A fuse blade is held between a fixed aluminium plate and this moving contact, which also carries part of the 200 A. Datum: seat surface z 0, pole's middle x 0, clip's mid-width y 0 (mm).

- Fixed plate: face at x −3, y ±16.
- Blade: 4.76 thick, enters from above, rests at z 11.5 and reaches z 40.
- Support for the root: a vertical side at x −7.9, from z 6.3 to 11.
- Fastening face: an underside at z 2.8, ending at a step at x 9, with M5 threads at x 0.5, y ±8.
- A separate steel spring supplies the force, about 230 N. It lies against the contact's back and pushes through a flat-topped dimple, 2.6 wide, centred at z 29, with its tip at x −7.9. Its foot, 1.3 thick, lies under the contact's foot on the same screws, 0.5 above the seat.
- The blade must enter by hand and the contact must return when it leaves.
- Up to 120 °C; 120,000 a year.

Since a steel spring supplies the force, this leaf can be chosen for conductivity: CuCr1Zr strip, 1 mm thick and 32 mm wide, stamped in a progressive die and tinned.

The foot lies under the fastening face with two 5.5 mm holes. A bend of 3 mm inside radius turns it up, and the root runs flat against the support at x −7.9. From z 13.2 the leaf leans 4° toward the plate, so that its back just meets the dimple's lower edge near z 27.5.

The gap narrows to 3.4 mm near z 36, so a 4.76 mm blade moves the leaf only 1.4 mm. Above that it flares 26° outward to a mouth of 6.3 mm, wide enough for the blade to find by hand. The crest has a 21 mm radius on the blade's side, which gives the blade a smooth ramp rather than an edge.

CAD program (FreeCAD, mm):

```python
"""Contact jaw."""

import FreeCAD as App
import Part
from FreeCAD import Vector
from math import cos, radians, sin, tan

TERMINAL_L = 32
PLATE_T = 6
LEDGE_W = 4.9
FIX_SPACING = 16
FIX_HOLE = 5.5
JAW_T, JAW_CORNER_R = 1, 0.5
LEAN, CREST_Z, FLARE, FLARE_L, FLARE_R = 4, 40, 26, 7.5, 20  # the jaw leans in to a gap of 3.4 and flares to a mouth of 6.3
SPRING_T = 1.3
JAW_R = 3
DIMPLE_Z = 29
DIMPLE_D = 3
DIMPLE_H = 1
CLIP_X, FOOT_X, FOOT_GAP = 0.5, 8.5, 0.5  # clip screws, end of both feet (jaw's above, spring's below), and the gap to the step at x 9 and from the lower foot to the seat
FOOT_Z = FOOT_GAP + SPRING_T
REBATE_Z = FOOT_Z + JAW_T
PLATE_FACE = -PLATE_T / 2
JAW_X = PLATE_FACE - LEDGE_W
KNEE_Z = DIMPLE_Z - DIMPLE_D / 2 - DIMPLE_H / tan(radians(LEAN))  # where the jaw leaves the spring, so that it just meets the dimple
JAW_LEG = (CREST_Z - KNEE_Z) / cos(radians(LEAN))
CLIP_AT = [(CLIP_X, -FIX_SPACING / 2), (CLIP_X, FIX_SPACING / 2)]


def left(direction):
    """The unit vector to the left of a direction in the XZ profile."""
    return Vector(-direction.z, 0, direction.x).normalize()


def strip_profile(points, radii, thickness):
    """A strip along a polyline with rounded bends, thickened to its left."""
    start = points[0]
    inner = [start]
    outer = [start + left(points[1] - start) * thickness]
    for before, corner, after, radius in zip(points, points[1:], points[2:], radii):
        d1 = (corner - before).normalize()
        d2 = (after - corner).normalize()
        half = d1.getAngle(d2) / 2
        setback = radius * tan(half)
        middle = corner + (d2 - d1).normalize() * (radius / cos(half) - radius)
        for point, direction in (
            (corner - d1 * setback, d1),
            (middle, d1 + d2),
            (corner + d2 * setback, d2),
        ):
            inner.append(point)
            outer.append(point + left(direction) * thickness)
    end = points[-1]
    inner.append(end)
    outer.append(end + left(end - points[-2]) * thickness)
    outer.reverse()

    edges = []
    for side, following in ((inner, outer), (outer, inner)):
        for i in range(0, len(side) - 2, 3):
            edges.append(Part.LineSegment(side[i], side[i + 1]).toShape())
            edges.append(Part.Arc(side[i + 1], side[i + 2], side[i + 3]).toShape())
        edges.append(Part.LineSegment(side[-2], side[-1]).toShape())
        edges.append(Part.LineSegment(side[-1], following[0]).toShape())
    return Part.Face(Part.Wire(edges))


def blank_corners(strip):
    """The four corners of a bent strip: the short edges of its two end faces."""
    return [edge for edge in strip.Edges if abs(edge.Length - JAW_T) < 1e-5]


side_y = -TERMINAL_L / 2
knee = Vector(JAW_X, side_y, KNEE_Z)
crest = knee + Vector(sin(radians(LEAN)), 0, cos(radians(LEAN))) * JAW_LEG
tip = crest + Vector(-sin(radians(FLARE)), 0, cos(radians(FLARE))) * FLARE_L
path = [Vector(FOOT_X, side_y, REBATE_Z), Vector(JAW_X, side_y, REBATE_Z), knee, crest, tip]
profile = strip_profile(path, [JAW_R, JAW_R, FLARE_R + JAW_T], JAW_T)

jaw = profile.extrude(Vector(0, TERMINAL_L, 0))
jaw = jaw.makeFillet(JAW_CORNER_R, blank_corners(jaw))
for x, y in CLIP_AT:
    jaw = jaw.cut(Part.makeCylinder(FIX_HOLE / 2, 2 * REBATE_Z, Vector(x, y, 0)))

result = jaw
Part.show(result)
```
